This cover closes the long side openings of a robot's upper arm: a belt drive on one side, a moving coil of wires on the other. Both sides take the same part, 800 a year.

Datum is the middle of the lower round. The casting's face has a lower round of radius 54 mm and an upper one of radius 52 mm, 143 mm above, joined by hollow flanks of radius 255 mm. M4 threads are at (0, −49), (±49, 0) and (±42.5, 116) mm. The gasket is 1.0 mm thick when pressed.

Room needed above the face: 17.8 mm within 33 mm of the upper round's middle, 15 mm within 22 mm of the lower one's, and 13 mm over a belt strip 50 mm wide between them.

Expect knocks, dust and splashes. It must come off with hand keys.

The coil of wires sets the height. A cover 20 high with a 2.5 wall has 17.5 inside; the gasket adds 1, so 18.5 is free where 17.8 is needed.

That height is only wanted near the middle, so the sides curve in: by 1.5 at a height of 6, and by 15.5 at the top. The flat inside the upper round still has a radius of 35, more than the coil's 33. The curved sides shed knocks and give the mould plenty of draft.

The outline follows the casting 0.3 inside its edge. It is symmetrical about the arm's middle line, as are the screws, so one injection mould makes both sides in ABS.

Five M4 screws sit in pockets that open outward at the rim, so a key reaches them straight. Each pocket's floor is 3 thick and holds a pressed-in steel sleeve. Screw force goes through steel, and the foam is squeezed equally at all five.

The part in build123d (millimetres):

```python
"""Arm cover: origin in the middle of the lower round, z = 0 on the rim, which lies 1 above the casting's face."""

import math
from functools import cache
from build123d import *

ARM_LENGTH = 280
DRAFT = math.tan(math.radians(1))  # one degree; the walls of the screw pockets have twice that
LIMITER = {3: (3.2, 4.2), 4: (4.3, 5.5)}
HEAD = {3: 5.5, 4: 7, 5: 8.5, 8: 13}
BARREL_Z, BARREL_R, HEAD_R, WAIST_R = 137, 54, 52, 255
ARM_SCREWS = [(0, -49), (49, 0), (42.5, 116), (-42.5, 116), (-49, 0)]  # from the lower round's middle
COVER_WALL, COVER_SEAT = 2.5, 3
GATE_W, GATE_H = 4, 1.5  # a flat on the rim, where the gate is cut off
ARM_COVER_ROWS = [(0, 0), (6, 1.5), (11.5, 4.6), (16.3, 9.2), (20, 15.5)]  # height, inset


def top(z, x=0, y=0):
    return Plane((x, y, z), (1, 0, 0), (0, 0, 1))


def rod(plane, d, z0, z1):
    return Solid.make_cylinder(d / 2, z1 - z0, plane.offset(z0))


def block(x0, x1, y0, y1, z0, z1):
    return Solid.make_box(x1 - x0, y1 - y0, z1 - z0, Plane((x0, y0, z0)))


@cache
def bone(inset=0):
    """Outline of the casting's face, drawn in by the inset, from the lower round's middle: two rounds and a waist."""
    a, b, r, length = BARREL_R - inset, HEAD_R - inset, WAIST_R + inset, ARM_LENGTH - BARREL_Z
    z = ((a + r) ** 2 - (b + r) ** 2 + length ** 2) / (2 * length)
    x = math.sqrt((a + r) ** 2 - z * z)
    px, pz, qx, qz = x * a / (a + r), z * a / (a + r), x * b / (b + r), length + (z - length) * b / (b + r)
    with BuildSketch() as outline:
        with BuildLine():
            ThreePointArc((-px, pz), (0, -a), (px, pz))
            ThreePointArc((px, pz), (x - r, z), (qx, qz))
            ThreePointArc((qx, qz), (0, length + b), (-qx, qz))
            ThreePointArc((-qx, qz), (r - x, z), (-px, pz))
        make_face()
    return outline.face()


def notch(r, slope, z0, z1):
    """A round-ended slot that runs out along +x, of radius r at the screw's seat."""
    def section(z):
        s = r + slope * (z - COVER_SEAT)
        return Wire([Edge.make_three_point_arc((0, s, z), (-s, 0, z), (0, -s, z)), *Wire.make_polygon([(0, -s, z), (12 + s, -s, z), (12 + s, s, z), (0, s, z)], close=False).edges()])
    return Solid.make_loft([section(z0), section(z1)], ruled=True)


def gate_of(dome):
    """The middle of a cover's lower rim."""
    box = dome.bounding_box()
    return round(box.center().X), box.min.Y


def pocketed_cover(outer, room, screws, ways, m, round_head=0.6):
    """Outside and inside of a cover whose screws sit in pockets at its rim."""
    places, r = [Pos(*p) * Rot(0, 0, way) for p, way in zip(screws, ways)], HEAD[m] / 2 + round_head
    x, y = gate_of(outer)
    with BuildPart() as outside:
        add([outer, block(x - GATE_W / 2, x + GATE_W / 2, y - 0.1, y + 1, 0, GATE_H)])
        add([p * notch(r, 2 * DRAFT, COVER_SEAT, 25) for p in places], mode=Mode.SUBTRACT)
        add([rod(Plane(p), LIMITER[m][1] - 0.08, -1, COVER_SEAT + 1) for p in places], mode=Mode.SUBTRACT)
    with BuildPart() as inside:
        add(room)
        add([p * notch(r + 2, 2 * DRAFT, -2, 25) for p in places], mode=Mode.SUBTRACT)
    return outside.part, inside.part


def shell_of(outside, inside):
    with BuildPart() as cover:
        add(outside)
        add(inside, mode=Mode.SUBTRACT)
    return cover.part


def arm_dome(wall):
    scale_h = 1 - wall / ARM_COVER_ROWS[-1][0]
    sections = [top(h * scale_h) * bone(0.3 + inset + wall * (1 - h / 30)) for h, inset in ARM_COVER_ROWS]
    with BuildPart() as dome:
        loft(sections)
    return dome.part


@cache
def arm_cover_bodies():
    return pocketed_cover(arm_dome(0), arm_dome(COVER_WALL), ARM_SCREWS, (270, 0, 350, 190, 180), 4)


result = shell_of(*arm_cover_bodies())
```
